In a coating reactor's electric heater, each upright graphite rod ends in an M24 thread of 3 mm pitch, on which a nut must hold a graphite bridge down against the rod's collar. The bridge has a 24.5 mm hole and reaches at least 26 mm to either side of the rod's axis, and the rod ends 21 mm over the bridge's top; in the lower of two heaters, 70 mm over that top hangs the upper one, which grows down by about 4 mm when hot, and three batches lay 18.6 mm of silicon carbide on every face before an overhaul. The joint reaches 1,600 °C in hydrogen with chlorosilane and HCl, and a year's reactors take 216 nuts.

Rod and bridge are graphite, so the nut is graphite too: it grows with them and keeps its grip at 1,600 °C, where a metal nut would fail or foul the coat.

Its height is held down by the heater above. The nut is 20 mm high, and with the rod's end 49 mm stay free; growth takes 4 and two coats of 18.6 take 37, so about 8 mm remain and the heaters don't grow together. Those 20 mm still hold more than six turns of thread, which spreads the load in a brittle material.

The nut is turned from 38 mm round bar, and so stays at least 7 mm inside the bridge's edges. Two flats, 34 mm apart, are enough for a spanner. They leave 5 mm of wall beside the thread, where a full hexagon would thin it at six places.

The part in build123d (millimetres):

```python
"""Heater nut."""

from build123d import *

ROD_THREAD = 24
ROD_NUT_T = 20
ROD_NUT = (38, 34)
LOW = (Align.CENTER, Align.CENTER, Align.MIN)


def stepped(*steps, bores=(), chamfers=()):
    """A turned piece: steps and bores are (diameter, from z, to z), chamfers (diameter, z, size)."""
    with BuildPart() as piece:
        for rounds, mode in ((steps, Mode.ADD), (bores, Mode.SUBTRACT)):
            for d, z0, z1 in rounds:
                with Locations((0, 0, z0)):
                    Cylinder(d / 2, z1 - z0, align=LOW, mode=mode)
        for d, z, size in chamfers:
            chamfer(piece.edges().filter_by(GeomType.CIRCLE).sort_by(lambda rim: rim.distance_to((d / 2, 0, z)))[0], size)
    return piece.part


def tube(d, bore, long):
    return stepped((d, 0, long), bores=[(bore, 0, long)])


def round_nut(d, flats, thread, thick):
    with BuildPart() as nut:
        add(tube(d, thread, thick))
        Box(d, flats, thick, align=LOW, mode=Mode.INTERSECT)
    return nut.part


result = round_nut(*ROD_NUT, ROD_THREAD, ROD_NUT_T)
```
